Two of these in a robotic mower's nose meet the sprung pins of its dock and take 3 A at 21 V. Each lies flat on a 3 mm plastic wall, held by one 2.9 mm screw; heights count from that screw. The pin lands 20 mm below it, off by up to 12 mm sideways and 5 mm in height. The other contact's screw is 44 mm away. The opening in front uncovers everything lower than 3 mm below the screw. A slot through the wall, 7 mm wide and from 28.6 to 31.6 mm below the screw, leads to the cable, which ends in a receptacle for flat tabs of 6.3 x 0.8 mm. Rain and wet grass reach the front. 40,000 are needed a year.

The pin rarely lands in the same place, so the contact is a broad plate, 36 mm wide and 31.5 mm high. It leaves 6 mm beside the worst landing, and 8 mm between the two contacts keeps them apart.

The cable's receptacle sets the thickness: 0.8 mm brass forms its own tab, 6.3 mm wide, so no terminal is soldered on. The tab bends back through the slot at an inner radius of 1 mm and ends 14 mm behind the plate's back face. Its 5 mm² carry 3 A at 0.6 A/mm².

The screw hole is 3.2 mm across and lies 3.5 mm below the top edge, behind the opening's upper lip, so the pins can't catch the screw. At 40,000 a year a progressive die punches and bends the piece. Nickel plating follows, as bare brass tarnishes in the wet.

The part in CadQuery (millimetres):

```python
"""Charging contact. Its back lies on z = 0 with its screw on the origin; +y is up on the mower, and the tab is bent back, toward -z, at the lower edge.

CONTACT_Z and CONTACT_SCREW_Z are heights above the ground."""

import cadquery as cq

SMALL_CLEAR = 3.2
CONTACT_W = 36
CONTACT_Z = (101, 133.5)
CONTACT_T = 0.8
CONTACT_SCREW_Z = 130
TAB = (6.3, 14)
CONTACT_R, CONTACT_BEND_R = 2, 1

low, high = (z - CONTACT_SCREW_Z for z in CONTACT_Z)
t, r = CONTACT_T, CONTACT_BEND_R

plate = (
    cq.Workplane("XY")
    .center(0, (low + 1 + high) / 2)
    .rect(CONTACT_W, high - low - 1)
    .extrude(t)
    .edges("|Z")
    .fillet(CONTACT_R)
    .faces(">Z")
    .workplane(origin=(0, 0, 0))
    .hole(SMALL_CLEAR)
)

tab = (
    cq.Workplane("YZ")
    .moveTo(low + 1.5, 0)
    .lineTo(low, 0)
    .tangentArcPoint((low - r, -r), relative=False)
    .lineTo(low - r, -TAB[1])
    .lineTo(low - r - t, -TAB[1])
    .lineTo(low - r - t, -r)
    .tangentArcPoint((low, t), relative=False)
    .lineTo(low + 1.5, t)
    .close()
    .extrude(TAB[0] / 2, both=True)
)

result = plate.union(tab)
```
